This part joins a crusher's body to the slewing ring on which it turns. Sizes are from the ring's axis and from the plane on which the ring sits.

- Inner ring: 316 mm across, held by twelve M12 screws on a 135 mm radius, which reach 21 mm past the plane.
- Bolt heads on the outer ring sweep past from 171 mm radius outwards, 0.5 mm short of the plane.
- A pinion's screw circles within 91 mm radius, 1.7 mm past the plane.
- An oil distributor, 64 × 68 mm with 8 mm corners, passes through the middle and must turn with the body.
- Body side, welded: two cheeks 232 mm wide, 66 to 126 mm either side of the axis. Their ears reach 212 mm sideways, 66 to 90 mm from the axis.
- Leaked oil must drain from the gear.
- Load: 2.5 kN m bending, 1 kN m torque.
- 150 a year.

The bending adds about 3 kN to the worst screw, 2 × 2.5 kN m / (12 × 135 mm), so stiffness and thread length set the thickness. I plasma-cut 30 mm S355 and mill it. A 3 mm deep pilot centres the ring and leaves 27 mm for the tapped holes.

The disc has a 165 mm radius, 6 mm inside the passing bolt heads. The wings that back the ears lie outside that radius, so they are milled down to 23 mm and the heads clear them by 4.5 mm. They stand 15 mm beyond the ears' outer faces, for the weld. The cheeks' outermost corners overhang the disc by about 5 mm, which I accept.

A recess 222 mm across goes 13 mm past the ring's plane and clears the pinion's screw. Four 6.5 mm holes drain it. The central opening has 0.5 mm of play round the distributor, so it turns the block without clamping it.

The part in FreeCAD (millimetres):

```python
"""Body flange. The welded body is too long for the mill, so the ring's seat is cut first and the ring is bedded on it in epoxy.

The face welded to the cheeks is on z = 0; the ring sits on z = 27.
"""

import math
import FreeCAD as App
import Part
from FreeCAD import Vector

CLAMP_D = 6.5
EAR_HALF = 212
FLANGE_R, FLANGE_T, WING_H, WING_T, RING_SINK, GEAR_ROOM, DRAINS = 165, 30, 210, 23, 3, (222, 16), (150, 100)
RING_GAP_D = 316
INNER_PILOT = RING_GAP_D + 0.1
RING_BOLTS = 12
INNER_BOLT_R = 135
BLOCK = (64, 68, 84)
BLOCK_CORNER = 8
BLOCK_PLAY = 0.5
WINDOW_LEAD = 2


def wing():
    """The wing on +x, with the fillets that run into the round of the flange."""
    fillet_r = 30
    end_x = EAR_HALF + 2
    half = WING_H / 2
    centre_y = half + fillet_r
    centre = Vector(math.sqrt((FLANGE_R + fillet_r) ** 2 - centre_y ** 2), centre_y, 0)
    inward = centre * (-1 / centre.Length)
    on_round = centre + inward * fillet_r
    middle = centre + (inward + Vector(0, -1, 0)).normalize() * fillet_r
    on_side = Vector(centre.x, half, 0)

    def low(p):
        return Vector(p.x, -p.y, 0)

    outline = Part.Wire([
        Part.Arc(low(on_round), low(middle), low(on_side)).toShape(),
        Part.LineSegment(low(on_side), Vector(end_x, -half, 0)).toShape(),
        Part.LineSegment(Vector(end_x, -half, 0), Vector(end_x, half, 0)).toShape(),
        Part.LineSegment(Vector(end_x, half, 0), on_side).toShape(),
        Part.Arc(on_side, middle, on_round).toShape(),
        Part.LineSegment(on_round, low(on_round)).toShape(),
    ])
    solid = Part.Face(outline).extrude(Vector(0, 0, WING_T))
    corners = [e for e in solid.Edges
               if e.CenterOfMass.x > EAR_HALF and abs(e.CenterOfMass.z - WING_T / 2) < 0.01]
    return solid.makeFillet(6, corners)


def block(length, play=0.0):
    x, y = BLOCK[0] + 2 * play, BLOCK[1] + 2 * play
    solid = Part.makeBox(x, y, length, Vector(-x / 2, -y / 2, 0))
    corners = [e for e in solid.Edges if abs(e.CenterOfMass.z - length / 2) < 0.01]
    return solid.makeFillet(BLOCK_CORNER + play, corners)


right = wing()
left = right.rotated(Vector(0, 0, 0), Vector(0, 0, 1), 180)
flange = Part.makeCylinder(FLANGE_R, FLANGE_T)
flange = flange.multiFuse([right, left]).removeSplitter()  # the wings pass the ring's bolts

flange = flange.cut(Part.makeCylinder(INNER_PILOT / 2, RING_SINK, Vector(0, 0, FLANGE_T - RING_SINK)))  # pilot of the inner ring
floor_z = FLANGE_T - GEAR_ROOM[1]
flange = flange.cut(Part.makeCylinder(GEAR_ROOM[0] / 2, GEAR_ROOM[1], Vector(0, 0, floor_z)))

flange = flange.cut(block(FLANGE_T, BLOCK_PLAY))  # drives the distributor
window = [e for e in flange.Edges
          if abs(e.CenterOfMass.z - floor_z) < 0.01 and e.Length < BLOCK[1]]
flange = flange.makeChamfer(WINDOW_LEAD, window)

holes = []
for i in range(RING_BOLTS):
    a = 2 * math.pi * i / RING_BOLTS
    holes.append(Part.makeCylinder(12 / 2, FLANGE_T + 2, Vector(INNER_BOLT_R * math.cos(a), INNER_BOLT_R * math.sin(a), -1)))  # M12
for x in (-DRAINS[0] / 2, DRAINS[0] / 2):  # let leak oil out of the gear's room
    for y in (-DRAINS[1] / 2, DRAINS[1] / 2):
        holes.append(Part.makeCylinder(CLAMP_D / 2, FLANGE_T + 2, Vector(x, y, -1)))
flange = flange.cut(holes)

result = flange
Part.show(result)
```
